Each side of a robot's aluminium wrist has an oil-filled opening, and its lid also carries a tilt bearing. Take the opening's outer face as datum. The bore is 150 mm, with eight M5 threads evenly spaced at 82 mm radius. The bearing's outer ring measures 47 mm; it is 11.5 mm wide on one side of the wrist and 9 mm on the other. Its back lies at the datum, with a 0.5 mm shim behind it. The shaft's end and the bearing's cage also reach the datum and must not rub. Nor may the bevel gear that turns behind each lid: on the side of the narrower ring its flat back lies 8 mm inside the datum, its bore is 64 mm, and the hub in that bore ends 13 mm inside the datum. The bearing brings up to 6 kN across the axis and 4 kN outward. The oil reaches 80 °C. With two per arm, plan on 2,000 a year, one design for both sides.

Lid and bearing seat share one piece, so the seat must run true to the spigot that centres it. I cast it in A356 aluminium like the wrist, so both grow alike, and turn spigot, seal groove and bearing seat in one chucking.

The seat lies in a web 11 mm thick, with a short boss inward so that the wider ring is held over nearly its whole width. It is bored 0.04 mm under the ring. Sixty degrees of heating opens aluminium against steel by 60 × 9.5e-6 × 47 = 0.027 mm, so the ring still grips. It is fitted with the cover warmed. Inward, the web stops 1 mm short of the nearer gear's back, and the boss tapers so that it can dip into the gear's bore, where it ends 2 mm short of the hub.

Behind the shim a 40 mm recess gives shaft and cage 1.5 mm more room. The 180 mm rim is 6 mm thick and takes eight countersunk M5 screws, so nothing stands out to catch. An O-ring of 2 mm cord in the spigot keeps the oil in.

The part in CadQuery (millimetres):

```python
"""Wrist cover."""

import cadquery as cq

MILLED_PLAY = 0.12  # on diameter, between the spigot and its bore, which is milled because it is too large for the boring head
WARM_GRIP = 0.04  # aluminium is warmed to 120 deg C for it, and still grips by 0.01 at 80 deg C
SHIM = 0.5  # as drawn; the fitter picks 0.1 to 1 to set backlash or preload
LEAD_IN = 0.5
O_RING_WIDTH = 2.7
O_RING_DEPTH = 1.6
CLEARANCE = 5.5
CHEEK_BORE, CHEEK_COVER_D, CHEEK_COVER_T, CHEEK_SCREW_R = 150, 180, 6, 82
TAPER_BEARING = (25, 47, 15)

CUP_SEAT = TAPER_BEARING[1] - WARM_GRIP
COVER_SPIGOT = CHEEK_BORE - MILLED_PLAY
COVER_GROOVE = (CHEEK_BORE - 2 * O_RING_DEPTH, -5, O_RING_WIDTH - 5)
COVER_WEB, COVER_BOSS, CAGE_ROOM = -7, -11, (40, 2)
CENTRE_MARK = 3

# (diameter, z)
profile = [
    (0, CAGE_ROOM[1]),
    CAGE_ROOM,
    (CAGE_ROOM[0], SHIM),
    (CUP_SEAT, SHIM),
    (CUP_SEAT, COVER_BOSS + LEAD_IN),
    (CUP_SEAT + 2 * LEAD_IN, COVER_BOSS),
    (56, COVER_BOSS),
    (63, COVER_WEB),
    (COVER_SPIGOT - 2, COVER_WEB),
    (COVER_SPIGOT, COVER_WEB + 1),
    (COVER_SPIGOT, COVER_GROOVE[1]),
    (COVER_GROOVE[0], COVER_GROOVE[1]),
    (COVER_GROOVE[0], COVER_GROOVE[2]),
    (COVER_SPIGOT, COVER_GROOVE[2]),
    (COVER_SPIGOT, 0),
    (CHEEK_COVER_D - 2 * LEAD_IN, 0),
    (CHEEK_COVER_D, LEAD_IN),
    (CHEEK_COVER_D, CHEEK_COVER_T - 1.5),
    (CHEEK_COVER_D - 3, CHEEK_COVER_T),
    (132, CHEEK_COVER_T),
    (127, CHEEK_COVER_T - 2),
    (48, CHEEK_COVER_T - 2),
    (45, CHEEK_COVER_T - 0.5),
    (CENTRE_MARK, CHEEK_COVER_T - 0.5),
    (0, CHEEK_COVER_T - 0.5 - CENTRE_MARK / 2),
]

cover = (
    cq.Workplane("XZ")
    .polyline([(d / 2, z) for d, z in profile])
    .close()
    .revolve(360, (0, 0, 0), (0, 1, 0))
)

# countersunk cheek screws
result = (
    cover.copyWorkplane(cq.Workplane("XY", origin=(0, 0, CHEEK_COVER_T)))
    .polarArray(CHEEK_SCREW_R, 0, 360, 8)
    .cskHole(CLEARANCE, 2.24 * 5, 90)
)
```
